This frame covers a robot vacuum's right wheel and carries its sprung arm, 100,000 a year; x runs outboard from the robot's middle, y rearward from the raised axle, h up from three screw bosses at (76, -22), (76, 22) and (110, 39). The arm's 34.6 mm barrel turns on a 4 mm pin at y -57, h 31.5, centred on x 99.6, and must stop at both ends of 22 degrees, between which the axle falls from h 12 to -8; the wheel is 60 mm across, from x 84 to 99.5, the arm's end has a 20 mm radius, and its 28 mm motor housing lies near y -51, h 15 and reaches inboard past x 70. A 3 mm thick horn at x 112 rises 13 mm above the pivot to a spring that pulls rearward with 9 N, a microswitch beside it, pressed by a 2.4 mm thick finger on the arm from x 103.5 to 110.5, senses full drop, the wheel carries 5.8 N, and the inside of the robot's top is at h 50.

The frame must keep the wheel's dirt out of the robot and hold pivot, spring and stops in line, so I make them one ABS moulding with 1.8 mm walls. It is a box open toward the floor, with a raised hood that clears the lifted tyre by about 1.5 mm.

The front and the inboard wall ahead of the wheel are open, since the motor swings there. A cheek on each side remains for the pin, with a 4.15 mm hole through both. Through that opening the tyre would throw dirt into the robot, and a wall of the frame can't close it, since the dropped tyre reaches to where the raised motor housing stands. The guard has to swing with them, so I ask the arm's designer for a rib on the arm's case, as wide as the tyre and 1.2 mm thick, curved round it at 1.5 mm, in the 4 mm between tyre and motor housing. With the arm raised it runs from h 2 to h 32, and the frame leaves it about 2 mm at the inboard wall and 4 mm under the roof. Without that rib the frame doesn't keep the dirt out.

The raised arm rests on a rib above the axle's line, which takes the wheel's load into the roof. The rib stands about 18 mm outboard of the wheel's middle, and the long barrel takes that tilt. The horn passes through a window in the roof, whose end stops the drop. That puts the spring outside, away from hair, on an eye at y 0 in line with the horn's tip. The switch sits on the roof too, on a peg and one screw, and the window widens beside the horn to let the arm reach it.

The part in build123d (millimetres):

```python
"""Right wheel frame, drawn upside down: z runs toward the floor, and the brief's h is 52 - z."""

import functools
import math
from build123d import *

DRAFT = 1.0
DEEP_DRAFT = 0.6
SHUT_OFF = 3  # lean of the edges along which a mould's halves shut on each other
WALL = 2.0
BLEND, ROOT = 0.8, 0.5  # radius in the inside corners of walls, and at the roots of bosses and ribs
LEAD_IN = 0.3
BIG_CLEAR = 2.9
TINY_PILOT = 1.6
TINY_BOSS = 4.6
BODY_R = 150
UNDER = 62  # height of the underside
INSIDE = UNDER - WALL
CASE_RIM = 13


def toward(start, length, angle):
    return start[0] + length * math.cos(math.radians(angle)), start[1] + length * math.sin(math.radians(angle))


def tan(angle):
    return math.tan(math.radians(angle))


AXLE_Y, AXLE_Z, ARM_X = -11.5, 60, 100.5
ARM_END_R = 20
PIVOT = (-45.5, -39.5)
SWING = 22
PIVOT_HOLE = 4.15
HORN_L, HORN_W, HORN_T, EYE_D = 13.2, 6, 3, 2.4
HORN_EYE = toward(PIVOT, HORN_L, -90 + SWING / 2)
FINGER_S = 3
FRAME_X, FRAME_Y, FRAME_WALL, FRAME_ROOF, FRAME_SEAT, HOOD_Y, HOOD_Z = (80, 119.2), (-66, 34), 1.8, 14, 52, 23, 6.8
FRAME_CORNER, FRAME_SCREWS, SPRING_POST_Y = 4, [(76, -22), (76, 22), (110, 39)], 0
DROP_SWITCH_AT = (100.5, -49.6)
SPRING_X = ARM_X + CASE_RIM - HORN_T / 2
SWITCH_HOLES = [(-3.25, 1.5), (3.25, 1.5)]
SWITCH_HOLE_D = 2.1


def slab(x0, x1, y0, y1, corner=0.0):
    """A rectangle between its edges."""
    with BuildSketch() as sketch:
        with Locations(((x0 + x1) / 2, (y0 + y1) / 2)):
            RectangleRounded(abs(x1 - x0), abs(y1 - y0), corner) if corner else Rectangle(abs(x1 - x0), abs(y1 - y0))
    return sketch.sketch


def patch(at, length, width, corner=0.0):
    """A rectangle about its middle."""
    return slab(at[0] - length / 2, at[0] + length / 2, at[1] - width / 2, at[1] + width / 2, corner)


def figure(points):
    """A polygon; a third number rounds that corner."""
    with BuildSketch() as sketch:
        Polygon(*[p[:2] for p in points], align=None)
        for x, y, radius in (p for p in points if len(p) > 2):
            fillet(sketch.vertices().sort_by_distance((x, y, 0))[0], radius)
    return sketch.sketch


def belt(circles, grow=0.0):
    """The outline that a band takes round circles (centre, radius), listed anticlockwise."""
    circles = [(at, r + grow) for at, r in circles]
    pairs = list(zip(circles, circles[1:] + circles[:1]))
    normals = [math.degrees(math.atan2(b[1] - a[1], b[0] - a[0]) - math.acos((ra - rb) / math.dist(a, b))) for (a, ra), (b, rb) in pairs]
    with BuildSketch() as sketch:
        with BuildLine():
            for k, ((a, ra), (b, rb)) in enumerate(pairs):
                CenterArc(a, ra, normals[k - 1], (normals[k] - normals[k - 1]) % 360)
                Line(toward(a, ra, normals[k]), toward(b, rb, normals[k]))
        make_face()
    return sketch.sketch


def pull(outline, z0, z1, draft=0.0, mode=Mode.ADD, plane=Plane.XY, places=((0, 0),), angles=(0,), blend=0.0):
    """Extrudes an outline from z0 to z1, at each place and angle; it narrows toward z1 by its draft, and blend rounds the edges there."""
    solid = extrude(outline, abs(z1 - z0), dir=(0, 0, 1), mode=Mode.PRIVATE).solid()
    if draft:
        solid = solid.draft(solid.faces().sort_by(Axis.Z)[1:-1], Plane.XY, draft)
    if blend:
        solid = solid.fillet(blend, solid.edges().group_by(Axis.Z)[-1])
    solid = solid if z1 > z0 else solid.mirror(Plane.XY)
    add([plane.location * Pos(*at, z0) * Rot(0, 0, angle) * solid for at in places for angle in angles], mode=mode)


def turn(profile, places=((0, 0),), mode=Mode.ADD, plane=Plane.XY):
    """Revolves a profile of (radius, height) about each place."""
    solid = revolve(Plane.XZ * figure(profile), Axis.Z, mode=Mode.PRIVATE)
    add([plane.location * Pos(*at) * solid for at in places], mode=mode)


def posts(places, d, z0, z1, draft=DRAFT, mode=Mode.ADD, plane=Plane.XY, tip=0.0, blend=0.0, root=0.0):
    """Round posts of diameter d at z0 that narrow toward z1; tip chamfers that end or blend rounds it, and root rounds them into a floor at z0."""
    r, way, flare = d / 2 - abs(z1 - z0) * tan(draft), math.copysign(1, z1 - z0), d / 2 + root + 0.1
    foot = [(0, z0 - 0.3 * way), (flare, z0 - 0.3 * way), (flare, z0), (d / 2, z0, root)] if root else [(0, z0), (d / 2, z0)]
    end = [(r, z1 - tip * way), (r - tip, z1)] if tip else [(r, z1, blend) if blend else (r, z1)]
    turn([*foot, *end, (0, z1)], places, mode, plane)


def holes(places, d, z0, z1, draft=0.0, lead=LEAD_IN, plane=Plane.XY, mode=Mode.SUBTRACT, blend=0.0):
    """Holes from their mouth at z0, which has a lead-in, to z1; blend rounds the corner of their floor."""
    mouth = [(d / 2 + lead, z0), (d / 2, z0 + math.copysign(lead, z1 - z0))] if lead else [(d / 2, z0)]
    corner = (d / 2 - abs(z1 - z0) * tan(draft), z1)
    turn([(0, z0), *mouth, (*corner, blend) if blend else corner, (0, z1)], places, mode, plane)


def within(part, x=(-BODY_R, BODY_R), y=(-BODY_R, BODY_R), z=(-BODY_R, BODY_R)):
    """The edges that lie wholly between those bounds."""
    return part.edges().filter_by(lambda edge: all(low - 0.001 < v < high + 0.001 for t in (0, 0.5, 1) for v, (low, high) in zip(edge @ t, (x, y, z))))


def shifted(places, origin):
    return [(origin[0] + x, origin[1] + y) for x, y in places]


PIVOT_Y, PIVOT_Z = AXLE_Y + PIVOT[0], AXLE_Z + PIVOT[1]
SPRING_Z = AXLE_Z + HORN_EYE[1]
DROP_SCREW, DROP_PEG = shifted(SWITCH_HOLES, DROP_SWITCH_AT)


def frame_room(grow, mode):
    """The hood over wheel and arm, from the parting to its roof."""
    corner, blend = FRAME_CORNER + grow, BLEND + FRAME_WALL + grow
    pull(slab(FRAME_X[0] - grow, FRAME_X[1] + grow, FRAME_Y[0] - grow, FRAME_Y[1] + grow, corner), FRAME_SEAT, FRAME_ROOF - grow, DEEP_DRAFT, mode, blend=blend)
    pull(slab(FRAME_X[0] + 0.5 - grow, ARM_X + 2.6 + grow, -HOOD_Y - grow, HOOD_Y + grow, corner), FRAME_ROOF + 3, HOOD_Z - grow, DRAFT, mode, blend=blend)


def frame_front(mode):
    """The front is open for the motor; a cheek at each side carries the pivot pin."""
    def cut(x0, x1, cheek):
        pull(figure([(-100, INSIDE), *cheek, (PIVOT_Y - 6.5, FRAME_ROOF + 4), (-100, FRAME_ROOF + 4)]), x0, x1, 0, mode, Plane.YZ)

    edge = -34 + (INSIDE - PIVOT_Z - 1) * tan(SHUT_OFF)
    cut(0, FRAME_X[1] - 4, [(edge, INSIDE), (-34, PIVOT_Z + 1, 3), (PIVOT_Y + 5, PIVOT_Z + 1), (PIVOT_Y + 2, PIVOT_Z + 4.3), (PIVOT_Y - 3.4, PIVOT_Z + 4.3)])
    cut(FRAME_X[1] - 4, BODY_R, [(-35, INSIDE), (-36, 42), (PIVOT_Y - 3, 30)])


@functools.cache
def make_right_wheel_frame():
    stop_y = PIVOT_Y + (PIVOT_Z - FRAME_ROOF) * tan(SWING / 2) + HORN_W / 2 / math.cos(math.radians(SWING / 2))
    raised = toward((PIVOT_Y, PIVOT_Z), math.hypot(*PIVOT), math.degrees(math.atan2(-PIVOT[1], -PIVOT[0])) - SWING)
    across = Plane.YZ
    with BuildPart() as frame:
        frame_room(0, Mode.ADD)
        fillet(within(frame, y=(-HOOD_Y, HOOD_Y), z=(FRAME_ROOF, FRAME_ROOF)), BLEND)
        pull(slab(*FRAME_X, *FRAME_Y, FRAME_CORNER), FRAME_SEAT, INSIDE - 0.5, DEEP_DRAFT)
        for x, y in FRAME_SCREWS:
            pull(belt([((x, y), 3.8), ((max(x, FRAME_X[0] + 4), min(y, FRAME_Y[1] - 4)), 3.8)]), FRAME_SEAT, FRAME_SEAT - WALL)
            ear = within(frame, (x - 6, x + 6), (y - 6, y + 6), (FRAME_SEAT - WALL, FRAME_SEAT))
            fillet(ear.filter_by(GeomType.LINE).filter_by(lambda edge: edge.length > 7), BLEND)
        frame_room(-FRAME_WALL, Mode.SUBTRACT)
        pull(slab(FRAME_X[0] + FRAME_WALL - 0.1, FRAME_X[1] - FRAME_WALL + 0.1, FRAME_Y[0], FRAME_Y[1] - FRAME_WALL + 0.1, FRAME_CORNER - FRAME_WALL + 0.1), INSIDE, FRAME_SEAT, DEEP_DRAFT, Mode.SUBTRACT)
        frame_front(Mode.SUBTRACT)
        holes([(PIVOT_Y, PIVOT_Z)], PIVOT_HOLE, FRAME_X[1] - 0.3, FRAME_X[0], plane=across)
        # Stops: the horn meets the end of its window, the raised arm meets a rib
        pull(slab(SPRING_X - HORN_T / 2 - 0.7, SPRING_X + HORN_T / 2 + 0.7, PIVOT_Y - 5.5, stop_y), FRAME_ROOF - 1, FRAME_ROOF + FRAME_WALL + 1, 0, Mode.SUBTRACT)
        pull(slab(ARM_X + FINGER_S - 0.7, SPRING_X, PIVOT_Y - 5.5, PIVOT_Y + 3.2), FRAME_ROOF - 1, FRAME_ROOF + FRAME_WALL + 1, 0, Mode.SUBTRACT)  # the finger's way
        pull(slab(ARM_X + 4, ARM_X + CASE_RIM + 1, raised[0] - 0.9, raised[0] + 0.9), FRAME_ROOF + 1, raised[1] - ARM_END_R, DRAFT)
        fillet(within(frame, x=(ARM_X + 3, FRAME_X[1]), y=(raised[0] - 1, raised[0] + 1), z=(FRAME_ROOF + FRAME_WALL,) * 2), ROOT)
        # Eye for the spring; peg and boss for the drop switch
        pull(patch((SPRING_X, SPRING_POST_Y + 1), 2.4, 8), FRAME_ROOF + 1, SPRING_Z - 3, DEEP_DRAFT)
        fillet(within(frame, x=(SPRING_X - 2, SPRING_X + 2), y=(SPRING_POST_Y - 4, SPRING_POST_Y + 6), z=(FRAME_ROOF, FRAME_ROOF)), ROOT)
        holes([(SPRING_POST_Y, SPRING_Z)], EYE_D, SPRING_X + 2, SPRING_X - 2, lead=0, plane=across)
        posts([DROP_PEG], SWITCH_HOLE_D - 0.1, FRAME_ROOF, FRAME_ROOF - 3, 0, tip=LEAD_IN)
        posts([DROP_SCREW], TINY_BOSS, FRAME_ROOF + FRAME_WALL, FRAME_ROOF + 4.5, root=ROOT)
        holes([DROP_SCREW], TINY_PILOT, FRAME_ROOF, FRAME_ROOF + 4.5)
        holes(FRAME_SCREWS, BIG_CLEAR, FRAME_SEAT - WALL, FRAME_SEAT, lead=0)
    return frame.part


result = make_right_wheel_frame()
```
